Please design the turning shell of a gravity conveyor roller. Cartons ride on it, and sometimes get dropped on it, so it must be 48.3 mm in diameter to match its neighbours.

Take mid-length as the datum. A bought bearing sits in each end, with the back of its flange at ±120.4 mm. Its body is 41 +0.1/0 mm in diameter, straight for 5.5 mm inward from the flange, then rounded off to a floor at 8 mm. The flange is 43.2 mm across. The bearings turn with the shell and must stay in against 37 N pushing outward. Each passes on 580 N, 3 mm inward of its flange.

The docks are damp, and hands and cardboard brush the ends. Keep it under 0.85 kg. We need 20,000 a year, and our shop can't bore or ream after forming.

The bearings set the ends and dropped cartons set the wall. I take galvanised DX51D tube, 48.3 × 2.8 mm, sawn and faced so that it is 240.8 mm long after swaging. Bending from 1,160 N at mid-span is only 16 MPa, so the wall is there against dents. A 3.68 mm pipe would fit the bearing without forming, but weighs about 0.98 kg.

The 42.7 mm bore is too big for a 41 mm body. Each end is taper-bored and chamfered first, then swaged on a plug that leaves a 40.9 ±0.03 mm seat, 5.5 mm long with its lead-in. That gives 0.07 to 0.23 mm of interference with no reaming, and friction holds the bearing.

Outside, the end curves down to 44.6 mm over 11 mm, a rounded shoulder for hands and cartons. A 30 degree bevel breaks the cut edge and leaves a flat land for the flange. The cut ends are bare of zinc and may rust.

CAD program (OpenSCAD, mm):

```openscad
// Tube.

$fn = 96;

BETWEEN_FRAMES = 254;
FRAME_GAP = 1.6;
HUB_X = BETWEEN_FRAMES / 2 - FRAME_GAP;
CASING_D = 41;  // the size for the 40.9 bore of 1 1/2 in schedule 40 pipe
CASING_L = 8;
FLOOR_R = 2.5;  // leads into the seat
HUB_OUT = 5;
TUBE_D = 48.3;
TUBE_WALL = 2.8;
TUBE_X = HUB_X - HUB_OUT;
NOSE_D = 44.6;
NOSE_L = 11;
BEVEL_W = 1;  // the cut edge of the tube, behind the bearing's rim
BEVEL_L = BEVEL_W * tan(30);
PRESS = 0.1;  // interference on the smallest casing
SEAT_D = CASING_D - PRESS;  // +-0.03, sized on the swaging die's plug instead of reamed
SEAT_L = CASING_L - FLOOR_R;  // the casing's whole straight wall
SEAT_LEAD = 0.2;

outer = TUBE_D / 2;
bore = TUBE_D / 2 - TUBE_WALL;
seat = SEAT_D / 2;

// Arc from p, where it runs along +y, inwards to q
function tangent_arc(p, q, steps = 24) =
    let (dx = p.x - q.x, dy = q.y - p.y,
         r = (dx * dx + dy * dy) / (2 * dx),
         a = 2 * atan2(dx, dy))
    [for (i = [0:steps]) p + r * [cos(a * i / steps) - 1, sin(a * i / steps)]];

function reverse(points) = [for (i = [len(points) - 1:-1:0]) points[i]];

nose = tangent_arc([outer, TUBE_X - NOSE_L], [NOSE_D / 2, TUBE_X - BEVEL_L]);
mouth = [
    [NOSE_D / 2 - BEVEL_W, TUBE_X],
    [seat + SEAT_LEAD, TUBE_X],
    [seat, TUBE_X - SEAT_LEAD],
];
throat = tangent_arc([bore, TUBE_X - NOSE_L], [seat, TUBE_X - SEAT_L]);
end = concat(nose, mouth, reverse(throat));

module tube() {
    rotate_extrude()
        polygon(concat(end, [for (p = reverse(end)) [p.x, -p.y]]));
}

tube();
```
